A DC motor's armature core is a 150 mm stack of identical sheets, pressed on a shaft of 25.03 mm. It turns inside six magnet poles with a bore of 77.5 mm.

What the sheet must do:

- Carry 1.28 mWb from each pole. A pole covers 34° and the full stack length. The flux alternates at 150 Hz at 3000 rpm, so eddy currents must be kept small, also between sheets.
- Hold the winding in 31 slots: 24 wires of 1.18 mm in each, inside a 0.2 mm liner. The wires are laid in by hand from outside and closed in with a wedge.
- Keep at least 0.6 mm of running clearance to the poles.
- Suit a 45 t press.

750,000 sheets a year, 300 for each motor.

At 750,000 a year a progressive die is the obvious tool. The cut edge is about 1,560 mm; in 0.5 mm sheet at 350 MPa that takes 273 kN, or 28 t. M400-50A at this thickness suits 150 Hz, and a 2 µm phosphate coat insulates the sheets from each other.

The outside is 76 mm, for 0.75 mm of air gap. Teeth are parallel and 2.1 mm wide. A pole covers 2.9 of them, so they carry 1.28 mWb / (2.9 × 2.1 × 150 mm²) = 1.4 T. Behind the slots 6.5 mm of sheet carries half a pole's flux at 0.66 T.

That leaves slots of about 62 mm² for 26 mm² of copper, plus enamel, liner and wedge. The slots are half closed: a 1.8 mm opening passes one wire at a time, and the tooth tips hold the wedge.

The bore is a plain 25 mm, 0.03 mm under the shaft.

The model, in build123d:

```python
"""Lamination."""

import math
from build123d import *

CORE_D = 76
CORE_BORE = 25
LAMINATION_T = 0.5
SLOTS, SLOT = 31, (19, 36.8, 2.1, 1.8)  # radius of root and of shoulder, tooth width, opening


def slot_outline(count, slot, reach=0, inset=0):
    """One half-closed slot between parallel teeth, along x; with reach, its opening runs out to that radius."""
    root, shoulder, tooth, opening = slot
    half = lambda r: r * math.tan(math.pi / count) - tooth / 2 - inset
    flank = [(root + inset, half(root + inset)), (shoulder - 1, half(shoulder - 1)), (shoulder - inset, opening / 2)] + [(reach, opening / 2)] * bool(reach)
    return [(x, -y) for x, y in flank] + flank[::-1]


outside = CORE_D
bore = CORE_BORE
count = SLOTS
slot = SLOT
thickness = LAMINATION_T

with BuildPart() as disc:
    with BuildSketch():
        Circle(outside / 2)
        Circle(bore / 2, mode=Mode.SUBTRACT)
        with PolarLocations(0, count):
            Polygon(*slot_outline(count, slot, outside / 2 + 1), align=None, mode=Mode.SUBTRACT)
    extrude(amount=thickness)

result = disc.part
```
